The stop switch of a small tracked robot stands at the front corner of its deck. It needs a bracket that doesn't give way when someone hits the knob. One is made.

Zero is the switch's axis, which runs fore and aft.
- The switch has an M20 neck, 9 mm long, and a 4 mm thick nut, 26 mm across flats. Its body, 29 mm across, lies behind the bracket, over the deck.
- The deck's top is 16 mm below zero. Its front is an upright aluminium face, 3 mm thick, that reaches down to 40 mm below zero, where a foot sticks out forward.
- Two M4 screws go through that face, 31 mm below zero and 18 mm apart.

The knob is pushed forward, away from the deck, with up to 200 N. People reach past this corner, so avoid sharp points.

The push bends the bracket about its two screws, so I size it there. 200 N x 31 mm is 6.2 N m. The tab is 32 mm wide, less two 4.5 mm holes, and in 4 mm steel that section gives 61 mm³ and 101 MPa. S235 yields at 235 MPa. In 3 mm the stress would be 180 MPa, too close for something people strike.

4 mm also suits the switch: plate and nut take 8 of the neck's 9 mm.

The shape is a 52 mm round head on a straight tab, cut flat by laser and painted black. The round head leaves no corners at hand height and seats the nut fully round the 20.5 mm hole. The tab ends 38 mm below the axis, 2 mm short of the deck's foot level, with its corners rounded by 3 mm.

The model, in CadQuery:

```python
"""Switch plate."""

import cadquery as cq

CLEAR = {4: 4.5, 5: 5.5, 6: 6.6, 10: 10.5}
plate_r = 3
switch_y, switch_z = -132, 167
switch_neck_d = 20
switch_plate_d, switch_plate_t, switch_tab, switch_screw_pitch, switch_screw_drop = 52, 4, (32, 38), 18, 31
switch_screws = [(switch_y + s * switch_screw_pitch / 2, switch_z - switch_screw_drop) for s in (-1, 1)]

tab = (
    cq.Workplane("XY")
    .center(0, -switch_tab[1] / 2)
    .rect(*switch_tab)
    .extrude(switch_plate_t)
    .edges("|Z and <Y")
    .fillet(plate_r)
)

plate = (
    cq.Workplane("XY")
    .circle(switch_plate_d / 2)
    .extrude(switch_plate_t)
    .union(tab)
    .faces(">Z")
    .workplane(origin=(0, 0, 0))
    .hole(switch_neck_d + 0.5)
    .pushPoints([(y - switch_y, z - switch_z) for y, z in switch_screws])
    .hole(CLEAR[4])
)

result = plate
```
